A prosthetic thumb bends its own end joint as it flexes at the root: a link from the fixed carrier pushes a lever on the tip.

Datum: the carrier's pin; x toward the tip's pin, z toward the thumb's pad, with the line between the pins as z = 0.

- Both pins are 2 mm, 60.04 mm apart.
- Sideways room: 2.6 mm, between the tip's lever and the thumb's shell.
- A screw boss 5.5 mm across crosses this room. As the thumb moves, its centre travels from about x = 11.5, z = −0.3 to x = 15, z = 4.
- The end joint's boss, 5.9 mm across, comes as near as 3.8 mm short of the tip's pin, at z = 4.
- Between the bosses a shoulder of the shell crosses this room too. At its nearest, its underside runs from x = 12, z = −2.6 through x = 24.7, z = −1.7 to x = 34.4, z = 0.6, and rises steeply from there.
- Load: a 34 N pinch acts 12 mm beyond the end joint, and the lever's arm is then 5.4 mm.
- Play at the pins shows as a loose thumb tip.
- 400 a year.

The pinch puts 34 × 12 / 5.4 ≈ 76 N of thrust into the link. That is small, so room decides the shape.

A straight link would run into both bosses and the shoulder. Mine drops to z = −5.6 at x = 10.5 and passes the screw boss with about 0.3 mm to spare at the end of travel. From there it rises slowly, and stays about 0.7 mm under the shoulder. A second, shallow bend of 1.4 mm near the tip's pin clears the end joint's boss.

It is flat, cut by laser from 1.5 mm hard 301 strip. The detour bends it by 76 N × 5.6 mm, about 100 MPa in the 4.2 mm wide knee. Sideways it would buckle only above 400 N. The thickness leaves about 1 mm of the room free.

Laser-cut holes are too loose for this joint, so both eyes are drilled and reamed to 2.05 mm, with 1.2 mm of metal round the pin.

The part in build123d (millimetres):

```python
"""Thumb link. The carrier's pin is the origin; the brief's x runs along -X here, and its z along Y."""

from collections import namedtuple
from math import asin, atan2, cos, degrees, dist, radians, sin
from build123d import *

LINK_PIN = 2
EYE_PLAY = 0.05
COUPLER_T = 1.5
THUMB_ANGLE = 34
END_JOINT = (-54, -3.5)
END_LEVER = (0, -5.5)
THUMB_ANCHOR = (2, 5.5)
Z = Vector(0, 0, 1)
CUT = Mode.SUBTRACT
PITCH = {1.6: 0.35, 2: 0.4, 2.5: 0.45, 3: 0.5, 4: 0.7, 5: 0.8, 8: 1.25}


def turn(p, angle, origin=(0, 0)):
    """The point p, turned by angle and measured from origin."""
    c, s = cos(radians(angle)), sin(radians(angle))
    return origin[0] + p[0] * c - p[1] * s, origin[1] + p[0] * s + p[1] * c


def heading(a, b):
    return degrees(atan2(b[1] - a[1], b[0] - a[0]))


END_PIN = turn(END_LEVER, 0, END_JOINT)
THUMB_LINK_L = round(dist(turn(THUMB_ANCHOR, -THUMB_ANGLE), END_PIN), 2)


def rod(point, way, d, length, mode=Mode.ADD):
    with Locations(Plane(Vector(point), z_dir=way)):
        Cylinder(d / 2, length, align=(Align.CENTER, Align.CENTER, Align.MIN), mode=mode)


def countersink(point, way, d):
    with Locations(Plane(Vector(point), z_dir=way)):
        Cone(d / 2, 0, d / 2, align=(Align.CENTER, Align.CENTER, Align.MIN), mode=CUT)


def web(*discs):
    """A sketch of discs (centre, radius), each joined to the next by their tangents."""
    with BuildSketch() as shape:
        for (a, ra), (b, rb) in zip(discs, discs[1:]):
            way, lean = heading(a, b), 90 - degrees(asin((ra - rb) / dist(a, b)))
            with BuildLine():
                first = CenterArc(a, ra, way + lean, 360 - 2 * lean)
                second = CenterArc(b, rb, way - lean, 2 * lean)
                Line(first @ 1, second @ 0)
                Line(second @ 1, first @ 0)
            make_face()
    return shape.sketch


Bore = namedtuple("Bore", "at way d depth kind through pitch", defaults=("drill", True, None))


def drill(bores):
    for b in bores:
        if b.kind == "sink":
            countersink(b.at, b.way, b.d)
            continue
        rod(b.at, b.way, b.d, b.depth, CUT)
        if b.kind == "tap" and not b.through:
            rod(b.at, b.way, b.d - PITCH[b.d], b.depth + 3 * PITCH[b.d], CUT)


def link_eyes(length, far_pin):
    return [Bore((x, 0, COUPLER_T), -Z, d + EYE_PLAY, COUPLER_T, "ream") for x, d in ((0, LINK_PIN), (-length, far_pin))]


def cranked_link(length, far_pin, *knees):
    """A flat link from the origin along -X, bent round what lies between its eyes."""
    with BuildPart() as link:
        with BuildSketch():
            add(web(((0, 0), 1.6), *knees, ((-length, 0), 1.6)))
            for x, d in ((0, LINK_PIN), (-length, far_pin)):
                with Locations((x, 0)):
                    Circle(d / 2 + 1.2)
        extrude(amount=COUPLER_T)
        drill(link_eyes(length, far_pin))
    return link.part


result = cranked_link(THUMB_LINK_L, LINK_PIN, ((-10.5, -5.6), 2.1), ((4 - THUMB_LINK_L, -1.4), 1.5))
```
